The lid of a sheet-steel electrical box closes on a foam gasket that must be squeezed by 1.2. Its quarter-turn lock sits 38.5 behind the inside of the front wall and swings a flat cam, 35 long and 16 wide, from sideways to straight forward. Design what the cam grips: a piece on the inside of that 1.5 thick wall, which pulls the lid down as the key turns. 60 are needed a year.

A level ledge would hold the lid but not pull it down, so the ledge slopes. The piece is a strip of 1.5 DC01, laser-cut and folded once: one 16 leg lies on the wall and is spot-welded, the other reaches back and rises by 12 degrees.

The cam's tip enters under the raised edge, 16.0 from the wall, and ends 3.5 from it. Over those 12.5 mm the slope pushes it down by 2.6, more than twice the squeeze that the gasket needs. At the end of its swing the tip moves along the wall and not down the slope, so the gasket cannot turn the cam back.

The piece is 60 wide. The tip meets the edge about 27 to one side of the middle, so it slides under the slope and does not strike the strip's end.

The model, in CadQuery:

```python
"""Lock catch. x runs back from the inside of the front wall, y is up, and z runs along the wall from the middle of the piece."""

import math
import cadquery as cq

SHEET_T = 1.5
CATCH_W, CATCH_LEG, CATCH_RAMP = 60, 16, 12  # the catch slopes up, so that the cam draws the lid onto its gasket

ramp = math.radians(CATCH_RAMP)
tip = (CATCH_LEG * math.cos(ramp), CATCH_LEG * math.sin(ramp))
CATCH_PATH = [tip, (0, 0), (0, -CATCH_LEG)]

# the inside of the strip, from the foot back to the tip
bend = (SHEET_T, -SHEET_T * math.tan((math.pi / 2 - ramp) / 2))
inside = [
    (SHEET_T, -CATCH_LEG),
    bend,
    (tip[0] + SHEET_T * math.sin(ramp), tip[1] - SHEET_T * math.cos(ramp)),
]

catch = (
    cq.Workplane("XY")
    .polyline(CATCH_PATH + inside)
    .close()
    .extrude(CATCH_W / 2, both=True)
    .edges(cq.selectors.NearestToPointSelector((*bend, 0)))
    .fillet(SHEET_T)
    .edges(cq.selectors.NearestToPointSelector((0, 0, 0)))
    .fillet(2 * SHEET_T)
)

result = catch
```
